Design the fixed axle on which a patrol robot's undriven front wheel turns. It enters a 20 mm reamed hole through a 28 mm square upright of S355 steel; the upright's outer face is the datum. Two 6204 bearings (20 mm bore, 14 mm wide) sit with their inner rings at 6 to 20 mm and 38 to 52 mm, with a loose spacer between. A 4 mm washer and an M12 lock nut 14.4 mm high clamp them. A hub cap closes the space at 76 mm. The wheel's mid-plane is at 51 mm and its radius is 200 mm. It bears 1.3 kN in a bump, or 424 N with 340 N sideways at the ground. 400 a year, in road spray.

The side load governs: 340 N × 200 mm + 424 N × 51 mm = 90 N m at the upright, against 66 N m in the bump. On the 19.96 mm spigot that is 115 MPa. S355 leaves a factor of three for the sharp shoulder, and it welds to the upright without special care. The axle is turned from bar in one piece and zinc-plated after welding.

The spigot is 31 mm long, so 3 mm stands out behind the upright and can be welded there as well as in front. A collar 27 mm across and 6 mm long sets the first bearing's place and keeps the turning hub off the upright.

The bearing seat is 19.98 mm, a sliding fit, because these inner rings stand still under the load. It stops just short of the outer bearing's outboard face, so the nut clamps rings and spacer rather than the axle's own step. The lock nut ends at 52 + 4 + 14.4 = 70.4 mm and needs at least one pitch, 1.75 mm, of full thread beyond it to lock surely. The M12 thread therefore ends at 73.5 mm. Its last 1 mm is chamfer, so 2.1 mm of full thread stands out of the nut, and 2.5 mm is left to the cap. An axle that ended at 71 mm would still show 0.6 mm past the nut, but its full thread would stop 0.4 mm inside it.

The part in build123d (millimetres):

```python
"""Stub axle. z points outboard from the wheel's mid-plane; the upright's outer face, the brief's datum, lies at z = -51."""

from build123d import *

PITCH = {3: 0.5, 4: 0.7, 5: 0.8, 6: 1, 6.35: 1.27, 8: 1.25, 10: 1.5, 12: 1.75, 16: 1.5, 20: 1.5, 22: 1.5, 24: 1, 30: 1.5, 32: 1.5, 36: 1.5}
TRACK = 610
KINGPIN_X = 240


def outline(corners, r=0):
    """A flat face through corners (x, y) or (x, y, radius)."""
    turn = sum(a[0] * b[1] - b[0] * a[1] for a, b in zip(corners, [*corners[1:], corners[0]]))
    face = Face(Wire.make_polygon([c[:2] for c in (corners if turn > 0 else corners[::-1])]))
    for c in corners:
        if radius := c[2] if len(c) > 2 else r:
            face = face.fillet_2d(radius, [face.vertices().sort_by_distance((c[0], c[1], 0))[0]])
    return face


def turned(profile, mode=Mode.ADD):
    """Revolves corners (radius, z) about z."""
    revolve(Plane.XZ * outline(profile), Axis.Z, mode=mode)


def core_drill(h):
    """Diameter and depth of the drill that starts a hole."""
    if "tap" in h.kind:
        return round(h.d - PITCH[h.d] + 0.01, 1), h.depth + 2 * PITCH[h.d]
    return (h.d - 0.3, h.depth) if h.kind == "ream" else (h.d, h.depth)


def drilled(holes):
    cuts = []
    for h in holes:
        mouth, (core, deep) = Plane(Vector(h.at), z_dir=Vector(h.along)), core_drill(h)
        side = [(h.sink / 2, 0), (h.d / 2, (h.sink - h.d) / 2)] if h.sink else [(h.d / 2, 0)]
        floor = [(core / 2, h.depth), (core / 2, deep), (0, deep + 0.3 * core)] if h.kind == "tap" else [(0, h.depth + 0.3 * h.d * (h.kind == "blind"))]
        cuts.append(mouth.location * Solid.revolve(Plane.XZ * outline([(0, 0), *side, (h.d / 2, h.depth), *floor]), 360, Axis.Z))
    add(cuts, mode=Mode.SUBTRACT)


UPRIGHT_W = 28
HUB_Z = (-45, 6)
STUB_ROOT = KINGPIN_X + UPRIGHT_W / 2 - TRACK / 2
STUB_AXLE = [(0, STUB_ROOT - UPRIGHT_W - 3), (9.2, STUB_ROOT - UPRIGHT_W - 3), (9.98, STUB_ROOT - UPRIGHT_W - 2), (9.98, STUB_ROOT), (13.5, STUB_ROOT), (13.5, HUB_Z[0]), (9.99, HUB_Z[0]),
             (9.99, -0.5), (9.2, 0.5), (6, 0.5), (6, 21.5), (5, 22.5), (0, 22.5)]  # bearings 6204, lock nut M12 with 2.1 of full thread beyond it
profile = STUB_AXLE
holes = ()

with BuildPart() as piece:
    turned(profile)
    if holes:
        drilled(holes)

result = piece.part
```
